Where an air gripper's piston rod passes from the cylinder into a greased pocket, one bush must guide it and hold its seal. The partition is 5 mm thick with a 15 mm hole; measured from its cylinder-side face, the hardened 11.98 mm rod carries arms whose underside comes down to 5.3 mm above, with a rod relief below them down to 4.1 mm, and on the other side the piston brings up a recess 19 mm wide and 5.3 mm deep. A 12 × 2 mm O-ring seals 8 bar, the rod slides 8.7 mm, at the top of which its full diameter ends 4.1 mm below the partition's cylinder-side face, and a jaw that stalls alone pushes the rod sideways, above the bush, with 1,582 N; the yearly need is 400.

The rod is hardened steel under side load, so the bush is phosphor bronze, turned from bar. It is pressed in with 0.03 mm of grip, and the 12 mm bore is sized afterwards, because pressing closes it.

The O-ring groove reaches a diameter of 15.5 mm, more than the 15 mm seat. It therefore sits in an 18 mm collar on the cylinder side, 5 mm long, which fits the piston's recess and stops against the partition. Air pressure from below pushes the collar home.

The whole bush is 10 mm long. A 0.9 mm lead-in at the top ends the bearing at 4.1 mm, level with the rod's relief. Without the groove and lead-ins, 6.4 mm of bearing remains. At the top of the stroke the rod's full diameter ends 0.1 mm below the groove, so only 5.8 mm carries: 1,582 / (12 × 5.8) = 23 MPa. The load acts above the bush, so its lever and the rod's tilt raise this further.

The model, in FreeCAD:

```python
"""Rod bush."""

import FreeCAD as App
import Part
from FreeCAD import Vector

LEAD = 0.3  # radial size of the chamfers and lead-ins
PISTON_STROKE = 8.7
GLAND_DEPTH = 1.76
GLAND_W = 2.4
POCKET_Z = 30
DISH_Z = 3
PISTON_H = 13.3
ROOF_Z = DISH_Z + PISTON_H + PISTON_STROKE
BUSH_BORE, BUSH_SEAT_D, BUSH_GRIP = 12, 15, 0.03  # the bore is sized to H6 with a mandrel after pressing in
COLLAR_D, COLLAR_H, BUSH_H = 18, 5, POCKET_Z - ROOF_Z
ROD_GLAND_Z, BUSH_LEAD = -4, 0.9  # the lead-in keeps the rod's relief off the bearing
ROD_D = BUSH_BORE - 0.02

bore, seat, collar = BUSH_BORE / 2, (BUSH_SEAT_D + BUSH_GRIP) / 2, COLLAR_D / 2
points = [(bore + LEAD, -COLLAR_H), (collar - LEAD, -COLLAR_H), (collar, LEAD - COLLAR_H), (collar, 0), (seat, 0),
          (seat, BUSH_H - 2 * LEAD), (seat - LEAD, BUSH_H), (bore + LEAD, BUSH_H), (bore, BUSH_H - BUSH_LEAD), (bore, LEAD - COLLAR_H)]
profile = Part.Face(Part.makePolygon([Vector(x, 0, z) for x, z in points + points[:1]]))
bush = profile.revolve(Vector(0, 0, 0), Vector(0, 0, 1), 360)
gland = Part.makeCylinder(ROD_D / 2 + GLAND_DEPTH, GLAND_W, Vector(0, 0, ROD_GLAND_Z))

result = bush.cut(gland)
Part.show(result)
```
